- Electronics shelf for either end of a robot vehicle. One design must serve both, turned half round.
- Datum: vehicle centre; x across, y along, front end shown.
- Four M5 posts at (±203, -182) and (±203, -350).
- Both ends: two servo drivers, 86 x 74, that need cooling, each held by two M4 screws at (-37, -31) and (37, 31) from its middle; a 120 x 76 circuit board on M3 posts, four 112 x 68 apart and two at (4, ±19) from its middle; and a steering motor, 42 in diameter, that rises through the shelf at (-53, -243) and sways up to 4 mm at its top.
- Both ends, cables that rise through the shelf: two of 7 mm from the drive motor, at (-101.5, -209.5) and (-94.5, -209.5), and one of 4 mm from a switch, at (-73, -271).
- Front only: a 164 x 152 controller, with holes 150 x 140 apart. It may bridge an opening.
- Rear only: a rail, fixed near y = -180. Its units sink through the shelf: one over x 9 to 189, y to -318, others over x -24 to 8, y to -273.
- Room: x ±220, y -168 to -362; other cables run beyond that.
- About 2 kg of equipment; 400 a year.

Everything that passes through the shelf lies to the right of x = -105, so one L-shaped window can serve both ends. It runs from x = -120 to 191. It clears the swaying motor and the cables, and at the rear lets the rail's units sink in. The corner it leaves carries the circuit board.

The drivers sit together on the solid left part, 92 wide, where the sheet draws off their heat. That calls for aluminium, 5052, and 4 mm gives an M4 thread more than five turns, so no nuts are needed underneath.

At the front the controller bridges the window. Its screws land in the strips at y = -192 and y = -332. The rail's three threads lie in the upper strip too.

The sheet is 424 x 184, flat, with all hole patterns for both ends. A few unused holes cost less than a second part number. It is laser-cut, then tapped in a jig, and left bare for heat contact.

The part in FreeCAD (millimetres):

```python
"""Tray."""

import FreeCAD as App
import Part
from FreeCAD import Vector

TRAY_T = 4
TRAY_X = 212
TRAY_Y = (-358, -174)
TRAY_POSTS = [(x, y) for x in (-203, 203) for y in (-350, -182)]
TRAY_WINDOW = [(-120, -198), (191, -198), (191, -321), (7, -321), (7, -276), (-120, -276)]
DRIVER_AT, DRIVER_HOLES = [(-167, -227), (-167, -305)], [(-37, -31), (37, 31)]
CONTROLLER_AT, CONTROLLER_HOLES = (112, -262), (150, 140)
RAIL_X = 84
RAIL_L = 216
RAIL_FOOT_Y = -180
BOARD_AT = (-56, -316)
BOARD_HOLES = (112, 68)
CLEAR = {3: 3.4, 4: 4.5, 5: 5.5, 6: 6.6, 8: 9, 10: 11}


def four(x, y, at=(0, 0)):
    return [(at[0] + a * x, at[1] + b * y) for a, b in ((1, -1), (1, 1), (-1, 1), (-1, -1))]


def moved(points, at):
    return [(x + at[0], y + at[1]) for x, y in points]


def circles(points, d):
    return [Part.makeCylinder(d / 2, TRAY_T, Vector(x, y, 0)) for x, y in points]


def window(x0, x1, y0, y1, r):
    return outline([(x0, y0), (x1, y0), (x1, y1), (x0, y1)], r)


def outline(points, r=0):
    """A polygon, with round corners if r is given."""
    wire = Part.makePolygon([Vector(x, y, 0) for x, y in points + points[:1]])
    solid = Part.Face(wire).extrude(Vector(0, 0, TRAY_T))
    if r:
        corners = [e for e in solid.Edges if e.BoundBox.ZLength > TRAY_T / 2]
        solid = solid.makeFillet(r, corners)
    return solid


RAIL_FOOT_SCREWS = [(RAIL_X + x, RAIL_FOOT_Y) for x in (20 - RAIL_L / 2, 0, RAIL_L / 2 - 36)]
CONTROLLER_SCREWS = four(CONTROLLER_HOLES[0] / 2, CONTROLLER_HOLES[1] / 2)
BOARD_SCREWS = four(BOARD_HOLES[0] / 2, BOARD_HOLES[1] / 2) + [(4, -19), (4, 19)]


def make_tray():
    """One tray serves both ends, and spreads the drivers' heat. The steering motor stands in its window, and at the rear the rail's units too."""
    tray = window(-TRAY_X, TRAY_X, *TRAY_Y, 5)
    tray = tray.cut(outline(TRAY_WINDOW, 3))
    holes = circles(TRAY_POSTS, CLEAR[5])
    holes += circles([p for at in DRIVER_AT for p in moved(DRIVER_HOLES, at)] + moved(CONTROLLER_SCREWS, CONTROLLER_AT) + RAIL_FOOT_SCREWS, 4)
    holes += circles(moved(BOARD_SCREWS, BOARD_AT), 3)
    return tray.cut(holes)


result = make_tray()
Part.show(result)
```
